- Top of a heated cup that spins sugar into floss at 3,500 rpm and up to 190 °C.
- Cup: 430 stainless steel, 105 mm outside, 85 mm bore. Its flat rim has 24 M3 threads on a 95 mm circle, and between them radial slits 0.3 mm deep. This part is the slits' roof and must keep their height even all round.
- A 42 mm deflector disc hangs under the middle on a 12 mm hub, held by one M3 screw from above; 2.5 mm are free above the disc.
- Sugar arrives from below with 0.85 l/s of air. The air has to leave without carrying grains out.
- A winding stick passes close above, so keep it low.
- Rinsed after every candy, opened for cleaning. 300 a year.

What matters is a flat clamping face and equal growth with the cup. A laser-cut disc of 3 mm 430 stainless steel gives both: it is the cup's own steel, so lid and rim don't shift against each other as they heat. It is tumbled to take off the burr and then passivated.

The disc is 105 mm across, flush with the cup. Twenty-four 3.4 mm holes on the 95 mm circle put a bolt every 12.4 mm, with a slit between each pair, so the lid is held down on both sides of every slit. A 25th hole in the middle takes the deflector's screw.

Air leaves by six 7 mm holes on a 30 mm circle. Their area is 231 mm², so 0.85 l/s passes at 3.7 m/s. The holes reach out to 37 mm across, inside the 42 mm deflector, which keeps the incoming jet of grains from flying straight out.

CAD program (CadQuery, mm):

```python
"""Head lid."""

import math
import cadquery as cq

CLEAR = {3: 3.4, 4: 4.5, 5: 5.5, 6: 6.6, 8: 9}  # clearance holes; a hole at a screw's own size is tapped


def polar(r, angle, centre=(0, 0)):
    return centre[0] + r * math.cos(math.radians(angle)), centre[1] + r * math.sin(math.radians(angle))


def ring_of(diameter, count, start=0, centre=(0, 0)):
    return [polar(diameter / 2, start + 360 * k / count, centre) for k in range(count)]


CUP_D = 105
CUP_BORE = 85
LID_T = 3
RIM_BOLTS = 24
RIM_CIRCLE = (CUP_D + CUP_BORE) / 2
LID_BOLTS = [*ring_of(RIM_CIRCLE, RIM_BOLTS), (0, 0)]

result = (
    cq.Workplane("XY")
    .circle(CUP_D / 2)
    .pushPoints(LID_BOLTS)
    .circle(CLEAR[3] / 2)
    .pushPoints(ring_of(30, 6))
    .circle(7 / 2)
    .extrude(LID_T)
)
```
